Four pillars hold the top plate of a quadcopter above its middle plate, and also anchor the arms.

- Distance between the plates' faces: 20 mm.
- From below, an M3 screw comes up through the arm's root and reaches 4 mm into the pillar. In flight the arm levers on this screw with up to 190 N.
- From above, another M3 screw holds the top plate and reaches in by up to 6 mm.
- The pillar must not turn with either screw, and a mechanic must be able to hold it in a crowded bay.
- The screws are undone and refitted whenever an arm is changed.
- Every gram counts. 8,000 a year.

Holding it against turning settles the section: hexagon bar, 5 mm across flats, takes a small spanner and leaves 1 mm of wall between the M3 thread and the flats. It is 6061-T6 aluminium, cut to 20 mm, turned at the ends and tapped.

The thread bears the arm's pull with ease. Over 4 mm of engagement, with half the thread's height counted, 190 / (π × 3 × 4 × 0.5) = 10 MPa. Tightening pulls harder: 0.5 N m gives about 0.5 / (0.2 × 0.003) = 830 N, or 44 MPa, against a shear strength of some 200 MPa. Steel threads would outlast aluminium ones when the screws are refitted often, but the pillar would weigh nearly three times as much. So the screws are started by hand and tightened to 0.5 N m, and a pillar with a worn thread is replaced. The upper screws of the two front pillars also clamp a camera mount of soft TPU, which 830 N would squash: they are tightened only until their heads lie snug, and low-strength threadlocker keeps them there.

The bar is drilled through at 2.5 mm, which saves weight and lets chips out. Each end is threaded 7 mm deep, 1 mm more than the longest screw reaches, so no screw bottoms before it clamps. Both ends are alike, and the pillar can't be fitted upside down. The ends are bevelled.

CAD program (build123d, mm):

```python
"""Standoff."""

from build123d import *

BOTTOM_T = 3
ARM_T = 6
MIDDLE_T = 3
BAY_H = 20
Z_BOTTOM = 6
Z_ARM = Z_BOTTOM + BOTTOM_T
Z_MIDDLE = Z_ARM + ARM_T
Z_DECK = Z_MIDDLE + MIDDLE_T
Z_TOP = Z_DECK + BAY_H
CHEEK_X = 11.2
TAIL_X = 12.6
BAR_SOCKET = (3.6, 1)
POST_D, PIVOT_D, BAR_CHAMFER = 5, 3.5, 0.3
M3_DEPTH, M2_DEPTH = 7, 6  # of the threads in the bars
TAP_DRILL = {3: 2.5, 2: 1.6}


def level(z):
    return Plane.XY.offset(z)


def tapped_bar(d, length, thread, depth, hexagon):
    """Drilled through and tapped from both ends."""
    over = 1 if hexagon else 0
    with BuildPart() as part:
        Cylinder(d / 2 + over, length, align=(Align.CENTER, Align.CENTER, Align.MIN))
        chamfer(part.edges().filter_by(GeomType.CIRCLE), BAR_CHAMFER + over)
        if hexagon:
            with BuildSketch():
                RegularPolygon(d / 2, 6, major_radius=False)
            extrude(amount=length, mode=Mode.INTERSECT)
        Hole(TAP_DRILL[thread] / 2)
        for z, way in ((0, 1), (length, -1)):
            with BuildSketch(level(z)):
                Circle(thread / 2)
            extrude(amount=way * depth, mode=Mode.SUBTRACT)
    return part.part


BARS = {"Standoff": (POST_D, BAY_H, 3, M3_DEPTH, True), "Tail standoff": (POST_D, Z_TOP - Z_ARM, 3, M3_DEPTH, True),
        "Crossbar": (POST_D, 2 * CHEEK_X, 3, M3_DEPTH, False), "Pivot bar": (PIVOT_D, 2 * (TAIL_X + BAR_SOCKET[1]), 2, M2_DEPTH, False)}

result = tapped_bar(*BARS['Standoff'])
```
